Inside a press tool's holder, this plunger ties a preloaded spring together and stores the oil. Heights count from its foot.

It slides in a 31.75 mm bore, 5 mm down to the floor. At 54.5 it is stopped by a support with a 24.2 mm bore. Above that comes a spring with a 26.2 mm bore. The head has an M24 x 1.5 thread from 128.1 to 149.5, and is set from 0.75 lower to 2.45 higher by turning. A screw in the head, with a 4 mm dog at 144.2, must lock it every eighth of a turn. A 4 x 10 mm dowel at 50.5, reaching radius 18.35, runs in a groove and stops rotation.

Oil is poured in from the top. About 5 ml a shift must creep to the space under the foot. The spring pulls with up to 5.1 kN. The fitter must be able to hold the plunger against turning while the head goes on. Quantity: 300 a year.

Two diameters do most of the work: a 31.7 mm piston, 54.5 mm long, whose shoulder meets the support, and a 24 mm shank that carries spring and head.

I turn and thread it from 42CrMo4, deep-drill it, and mill the flats and notches. Only the sliding face is induction-hardened and ground; the thread stays soft and tough.

A 10 mm bore, 105 mm deep, holds 8.2 ml. A 3 mm passage carries on to a cross hole and a ring groove at 14. From there the 0.05 mm sliding fit meters the oil downward, so no valve is needed.

The weakest section under the full pull is the thread relief, 21.6 mm outside and 10 mm inside: 5,100 / 288 = 18 MPa. Eight notches, 4.2 mm wide and 8.5 mm long, cut the thread's end and keep the dog inside them over the whole setting range. Two flats, 27 mm apart on the piston, take the spanner. The dowel's hole is 3.985 mm for a press fit.

The part in build123d (millimetres):

```python
"""Plunger. Slides in the guide between the support and the floor, and holds the oil"""

from build123d import *

ROOT_R = 0.5  # at the shank's root and in the flats' corners, against cracks
PIN_L = 10
PIN_HOLE, PIN_ROOM = 3.985, 1  # the dowel's press fit, and the room under it
GROOVE_R = 2
GROOVE_DEPTH = 0.6
GUIDE_TOP = 112.5
CHAMFER = 0.5
FLOOR_Z = 45
OIL_D = 3  # the oil's passage and cross hole
STROKE = 5  # the plunger's travel down to the floor
PISTON_D, SHANK_D, PLUNGER_L = 31.7, 24, 149.5
THREAD_PITCH, THREAD_L, UNDERCUT_W, UNDERCUT_D = 1.5, 24, 4, 21.6  # M24 x 1.5
RESERVOIR_D, RESERVOIR_DEPTH = 10, 105  # 8 ml, more than a shift's oil
FEED_Z = 14  # oil groove on the plunger; the sliding fit below it meters the oil
KEY_Z, KEY_OUT = 50.5, 2.5
PLUNGER_FLATS, FLATS_Z, FLATS_L = 27, 31, 16  # hold the plunger while the head is screwed down
SPIGOT_L = 8
NOTCHES, NOTCH_W, NOTCH_AT, NOTCH_L = 8, 4.2, 10.5, 8.5  # for the dog: 0.19 mm of length a notch
PISTON_Z = FLOOR_Z + STROKE
PISTON_L = GUIDE_TOP - SPIGOT_L - PISTON_Z
UP = (Align.CENTER, Align.CENTER, Align.MIN)


def rims(part, d, *heights):
    """The circular edges of diameter d at these heights."""
    return [e for e in part.edges().filter_by(GeomType.CIRCLE)
            if abs(2 * e.radius - d) < 1e-3 and any(abs(e.center().Z - z) < 1e-3 for z in heights)]


r = PISTON_D / 2
with BuildPart() as plunger:
    Cylinder(r, PISTON_L, align=UP)
    Cylinder(SHANK_D / 2, PLUNGER_L, align=UP)
    chamfer(rims(plunger, PISTON_D, 0, PISTON_L), CHAMFER)
    chamfer(rims(plunger, SHANK_D, PLUNGER_L), THREAD_PITCH)
    fillet(rims(plunger, SHANK_D, PISTON_L), ROOT_R)
    with BuildSketch(Plane.XZ):
        with Locations((r - GROOVE_DEPTH + GROOVE_R, FEED_Z)):  # oil groove
            Circle(GROOVE_R)
        with Locations((SHANK_D / 2, PLUNGER_L - THREAD_L - UNDERCUT_W / 2)):  # thread relief
            Rectangle(SHANK_D - UNDERCUT_D, UNDERCUT_W)
    revolve(axis=Axis.Z, mode=Mode.SUBTRACT)
    with Locations((0, 0, PLUNGER_L)):  # oil reservoir and its fine passage
        CounterBoreHole(OIL_D / 2, RESERVOIR_D / 2, RESERVOIR_DEPTH, PLUNGER_L - FEED_Z + OIL_D)
    with Locations(Plane.YZ.offset(r)):
        with Locations((0, FEED_Z)):
            Hole(OIL_D / 2, r)
        with Locations((0, KEY_Z)):
            Hole(PIN_HOLE / 2, PIN_L - KEY_OUT + PIN_ROOM)
    with BuildSketch(Plane.XZ), Locations((0, FLATS_Z)), GridLocations(2 * PLUNGER_FLATS, 0, 2, 1):  # spanner flats
        RectangleRounded(PLUNGER_FLATS, FLATS_L, ROOT_R)
    extrude(amount=r, both=True, mode=Mode.SUBTRACT)
    with BuildSketch(Plane.XY.offset(PLUNGER_L)), PolarLocations(SHANK_D / 2, NOTCHES):  # notches for the lock screw
        SlotCenterToCenter(SHANK_D - 2 * NOTCH_AT, NOTCH_W)
    extrude(amount=-NOTCH_L, mode=Mode.SUBTRACT)

result = plunger.part
```
